Our rail trolley drags a current collector along, and I need the horizontal member that reaches out to it. It is welded square to the trolley's side plate, which gives a face 50 mm wide there. At the far end it meets an upright of 40 × 40 × 3 mm tube whose middle is 285 mm from the plate. The upright should join without an open tube end.

The top face also carries a limit switch, held by two M4 screws 45 mm from the plate and 20 apart, and a cable clip on an M5 screw 180 mm out and 6.5 off the middle.

If the collector snags, reckon with 200 N along the rail, 235 mm above the member. It is welded to the side plate before that is coated. Wet barn; two per robot, 80 a year.

Snagging bends the member sideways and twists it, which suits a closed section. The same 40 × 40 × 3 mm S355 tube as the upright fits the 50 mm face and lets both be mitred.

At the plate, bending is 200 × 285 = 57 N m, or 12 MPa. Twist is 200 × 235 = 47 N m, or 6 MPa. Stiffness is ample, and the wall is thick enough to tap.

One end is sawn square, the other at 45°. The length is 285 mm to the middle of the mitre, 305 along the bottom and 265 along the top. The mitre closes the corner against barn dirt.

The M4 and M5 threads go straight into the top wall, so nothing has to be reached inside. A 14 mm hole underneath, 30 mm from the plate, drains the tube when both are zinc-plated.

CAD program (FreeCAD, mm):

```python
"""Tow arm, drawn standing on end: z runs out from the side plate, +x is its underside and -x its top face."""

import FreeCAD as App
import Part
from FreeCAD import Vector

DRAIN = 14
BEAM_X = 1350
LINE_X = 995
LIGHT_WALL = 3
TROLLEY_W = 120
TROLLEY_T = 10
TOW = 40
TOW_X = LINE_X - BEAM_X
LIMIT_X = -90
LIMIT_SCREWS = ((-25, -10), (-25, 10))
LEAD_CLIP_X = -250
LEAD_CLIP_Y = -7
LEAD_CLIP_SCREW = 13.5
RIGHT = Vector(1, 0, 0)
LEFT = Vector(-1, 0, 0)


def rounded_bar(w, h, r, length):
    """A solid bar along z, with its long edges rounded."""
    bar = Part.makeBox(w, h, length, Vector(-w / 2, -h / 2, 0))
    long_edges = [e for e in bar.Edges if abs(e.CenterOfMass.z - length / 2) < 1e-6]
    return bar.makeFillet(r, long_edges)


def box_section(w, h, wall, length):
    outer = rounded_bar(w, h, 2 * wall, length)
    return outer.cut(rounded_bar(w - 2 * wall, h - 2 * wall, wall, length))


def holes(shape, d, places, way, depth):
    """Holes that reach depth to both sides of each place."""
    return shape.cut([Part.makeCylinder(d / 2, 2 * depth, place - way * depth, way) for place in places])


CHEEK_X = TROLLEY_W / 2


def mitred_bar(side, length):
    """A square tube along z, square at 0; its length is to the middle of the mitre, which rises toward +x."""
    bar = box_section(side, side, LIGHT_WALL, length + side)
    points = [(-side, 0), (side, 0), (side, length + side), (-side, length - side), (-side, 0)]
    profile = Part.Face(Part.makePolygon([Vector(x, -side, z) for x, z in points]))
    return bar.common(profile.extrude(Vector(0, 2 * side, 0)))


arm = mitred_bar(TOW, -CHEEK_X - TROLLEY_T - TOW_X)
arm = holes(arm, DRAIN, [Vector(TOW / 2, 0, 30)], RIGHT, 8)
arm = holes(arm, 4, [Vector(-TOW / 2, y, -CHEEK_X - TROLLEY_T - LIMIT_X - x) for x, y in LIMIT_SCREWS], LEFT, 8)
arm = holes(arm, 5, [Vector(-TOW / 2, -LEAD_CLIP_Y - LEAD_CLIP_SCREW, -CHEEK_X - TROLLEY_T - LEAD_CLIP_X)], LEFT, 8)

result = arm
Part.show(result)
```
